At the left front corner of a powered wheelchair the frame tube turns down from seat to footrest, and this guard softens knocks there against door frames, furniture and legs. The tube is flat-oval, 50 x 26 mm with 12 mm corner radii; its centre line bends through 88 degrees at 100 mm radius, with the 50 mm side in the plane of the bend, and the seat pan begins 39 mm behind the bend's rear end. The guard goes on after the frame is welded and painted, so it cannot be threaded over an end; the tube's inner face, toward the middle of the chair, needs no cover, and 10 a year must stand sun and rain.

The guard has to follow a tight bend. Its outer edge runs at 127.5 mm radius and its inner edge at 72.5, so round the bend one is 196 mm long and the other 111; with the straight ends they measure 208 and 123. Flat sheet would pucker, so the guard is moulded to the bend in chloroprene, which stands weather.

The wall is 2.5 mm all round. A 22 mm opening along the inner face lets the guard spread over the tube from outside, and lets it peel off the mould's core. What remains wraps both rounded corners and lies 2 mm onto the flat, so the lips hook on while the bond sets.

Each end runs 6 mm past the bend, onto straight tube, where an edge lies flat more easily.

CAD program (FreeCAD, mm):

```python
"""Left sleeve.

X points forward, Y to the chair's left, Z up; the origin is at floor level under the rear axle, in the middle plane of the left frame tube.
"""

import math
import FreeCAD as App
import Part
from FreeCAD import Vector

LEFT = 1


def polar(r, angle, about=(0, 0)):
    return about[0] + r * math.cos(math.radians(angle)), about[1] + r * math.sin(math.radians(angle))


OVAL_H, OVAL_W, OVAL_R = 50, 26, 12
KNEE = (547, 484)  # where the seat run and the front run of the top tube would meet
SEAT_SLOPE, RAKE, KNEE_R = 8, 10, 100
KNEE_ANGLE = 90 + SEAT_SLOPE - RAKE
KNEE_TANGENT = KNEE_R * math.tan(math.radians(KNEE_ANGLE / 2))


def top_at(back, up=0):
    """(x, z) on the seat run, so far behind the knee and above the tube's middle."""
    return polar(up, 90 + SEAT_SLOPE, polar(-back, SEAT_SLOPE, KNEE))


def front_at(down, ahead=0):
    """(x, z) on the front run, so far below the knee and ahead of the tube's middle."""
    return polar(ahead, RAKE, polar(down, RAKE - 90, KNEE))


SLEEVE_T, SLEEVE_RUN, SLEEVE_GAP = 2.5, 6, 22


def rounded_rectangle(w, h, r):
    x, y = w / 2 - r, h / 2 - r
    arcs = []
    for center, start in (((x, y), 0), ((-x, y), 90), ((-x, -y), 180), ((x, -y), 270)):
        points = [Vector(*polar(r, start + turn, center)) for turn in (0, 45, 90)]
        arcs.append(Part.Arc(*points).toShape())
    lines = [
        Part.makeLine(a.Vertexes[-1].Point, b.Vertexes[0].Point)
        for a, b in zip(arcs, arcs[1:] + arcs[:1])
    ]
    edges = [edge for pair in zip(arcs, lines) for edge in pair]
    return Part.Face(Part.Wire(edges))


def hollow(w, h, r, wall):
    """A tube's section."""
    return rounded_rectangle(w, h, r).cut(rounded_rectangle(w - 2 * wall, h - 2 * wall, r - wall))


def xz(point, y=0):
    return Vector(point[0], y, point[1])


def placed(section, point, slope):
    """The section square to a run of that slope; its X lies in the plane of the path."""
    turn = App.Rotation(Vector(0, 1, 0), 90 - slope)
    return section.transformed(App.Placement(xz(point), turn).toMatrix())


s = LEFT

section = hollow(OVAL_H + 2 * SLEEVE_T, OVAL_W + 2 * SLEEVE_T, OVAL_R + SLEEVE_T, SLEEVE_T)
gap = Part.makePlane(SLEEVE_GAP, OVAL_W, Vector(-SLEEVE_GAP / 2, -s * OVAL_W / 2 - OVAL_W / 2, 0))
section = section.cut(gap).Faces[0]

seat_run = placed(section, top_at(KNEE_TANGENT + SLEEVE_RUN), SEAT_SLOPE).extrude(
    xz(polar(SLEEVE_RUN, SEAT_SLOPE))
)
bend = placed(section, top_at(KNEE_TANGENT), SEAT_SLOPE).revolve(
    xz(top_at(KNEE_TANGENT, -KNEE_R)), Vector(0, 1, 0), KNEE_ANGLE
)
front_run = placed(section, front_at(KNEE_TANGENT), RAKE - 90).extrude(
    xz(polar(SLEEVE_RUN, RAKE - 90))
)

result = seat_run.multiFuse([bend, front_run]).removeSplitter()
Part.show(result)
```
